This is the side member of the rear sliding floor on a work platform; two per machine, 800 a year.

Measure from the inner face of the nose plate that closes the outer end. Five cross-beams, 25.4 mm high, are welded to the member's inner side with their undersides level with its own, and carry a 4.76 mm floor plate. The member must also be the floor's toe edge, at least 102 mm above the plate.

Its inner end rests on a 70 mm roller, with the axis 1,450 mm from the nose plate and 15 mm below the member's underside. The roller is 40 mm wide with a 2 mm washer on each side, between two cheeks welded to the member. Guard-rail posts stand on top, on lugs 38.1 mm wide. Allow 227 kg at mid-span on one side.

The toe edge sets the height. Beams and floor take up 30.2 mm, so 102 mm above the plate needs at least 132.2 mm. Stock tube of 133.35 mm gives 103 mm, and one member serves as beam and toe board.

The roller sets the width. With its washers it is 44 mm wide, and cheeks laid flat against the sides of a 44.45 mm tube stand just that far apart, with 0.45 mm to spare. Such tube may come 0.5 mm narrow, which would pinch the washers, so the cheeks are welded over a 44.45 mm spacer. The post lugs fit within the same width.

As a beam it is lightly loaded: 2,230 × 1,450 / 4 = 0.81 kNm, or 18 MPa with a 4.76 mm wall in S355.

It is 1,410 mm long and so stops 40 mm short of the roller's axis, which leaves the roller free to turn. The tube is sawn square, welded and painted.

The model, in FreeCAD:

```python
"""Short kerb, centred on the origin: y runs along it and z up. The nose plate's inner face is at y = 705."""

import FreeCAD as App
import Part
from FreeCAD import Vector

W5 = 4.763
KERB = (44.45, 133.35, W5)
EXT_END = (3440, 3090)
EXT_IN = 1680

section = KERB
length = EXT_END[1] - EXT_IN

width, height, wall = section


def rounded_bar(w, h, radius):
    bar = Part.makeBox(w, length, h, Vector(-w / 2, -length / 2, -h / 2))
    long_edges = [e for e in bar.Edges if abs(e.tangentAt(e.FirstParameter).y) > 0.99]
    return bar.makeFillet(radius, long_edges)


bore = rounded_bar(width - 2 * wall, height - 2 * wall, wall)

result = rounded_bar(width, height, 2 * wall).cut(bore)

Part.show(result)
```
